A driverless carrier watches its flank with a small laser scanner that looks out under the frame, and this part holds it. Take the scanner's lowest point, at its back face, as zero; the floor is 52 mm below. The scanner is 80 mm wide, 80 deep and 95 high, weighs 0.8 kg, and has two M5 threads in its back at y = ±28, z = 70. Its window spans z = 6 to 34.

The support is a pair of steel tubes with facing sides at y = ±406 and undersides at z = 113. The scan plane must be adjustable by a few millimetres in height, and for level along y. A wide obstacle on the floor must not strike the optics first. A rubber earthing strap also hangs here, from an M5 screw at x = 45, z = 60, just below one tube. Twenty a year.

The bracket must bridge 812 mm, guard the optics and stay out of their view. One 5 mm S235 sheet does all three: a back with both ends bent forward, laser cut and folded at an 8 mm inside radius. The ends lap 45 mm up the tubes' sides, where they are welded.

Those ends reach 84 mm forward and 4 mm below the scanner, so they meet a wide obstacle first; a narrow one can still pass between them. As they stand 400 mm to either side, the scanner still sees about 165°.

Between its ends the back is cut down to the scanner's height, which saves weight and opens a way for the cable. Two upright slots give 8 mm of travel; setting them unequally levels the plane along y. The M5 thread for the earthing strap is in one end, clear below the tube.

CAD program (OpenSCAD, mm):

```openscad
// Flank bracket.

$fn = 96;

SILL_Z = 285;
CLEAR_5 = 5.5;
CROSS_TUBE = [80, 120, 4, 6];
RAIL_YS = [446, 891, 1625];
FLANK_Z = 52;
FLANK_SCANNER = [80, 80, 95];
// the bracket's ends guard the optics; its slots set the plane's height and level
FENDER_Z = 48;
FENDER_L = 84;
FLANK_T = 5;
FLANK_SET = 8;
DRAG_AT = [45, 60];

FLANK_FEET = [for (s = [1, -1]) [0, s * 28, 70]];
FLANK_HALF = RAIL_YS[0] - CROSS_TUBE[0] / 2;
DRAG_SCREW = [DRAG_AT[0], FLANK_HALF, DRAG_AT[1]];

half = FLANK_HALF;
low = FENDER_Z - FLANK_Z;
top = SILL_Z - CROSS_TUBE[1] + 45 - FLANK_Z;
bend = 8;  // inner radius
eps = 0.01;

// A rectangle with round corners.
module rounded(w, h, r) {
    offset(r = r)
        square([w - 2 * r, h - 2 * r], center = true);
}

// The section of a sheet folded into a U that opens toward +x, with bends of inner radius r.
module folded(length, half, t, r) {
    loop = 2 * length;
    difference() {
        translate([loop / 2 - t, 0])
            difference() {
                rounded(loop, 2 * half, r + t);
                rounded(loop - 2 * t, 2 * (half - t), r);
            }
        translate([length, -half - 1])
            square([loop, 2 * half + 2]);
    }
}

module slot(spacing, d) {
    hull()
        for (s = [1, -1])
            translate([0, s * spacing / 2])
                circle(d = d);
}

// Cuts a YZ profile through the bracket's web.
module through_web() {
    translate([-FLANK_T - eps, 0, 0])
        rotate([90, 0, 90])
            linear_extrude(FLANK_T + 2 * eps)
                children();
}

// In the scanner's frame. It spans the two middle cross members; its ends reach
// past and below the optics, outside their field.
module flank_bracket() {
    difference() {
        translate([0, 0, low])
            linear_extrude(top - low)
                folded(FENDER_L, half, FLANK_T, bend);

        through_web()
            translate([0, top])
                rounded(2 * half - 100, 2 * (top - FLANK_SCANNER[2]), 30);

        through_web()
            for (p = FLANK_FEET)
                translate([p[1], p[2]])
                    slot(FLANK_SET, CLEAR_5);

        translate(DRAG_SCREW + [0, eps, 0])
            rotate([90, 0, 0])
                cylinder(d = 5, h = FLANK_T + 2 * eps);
    }
}

flank_bracket();
```
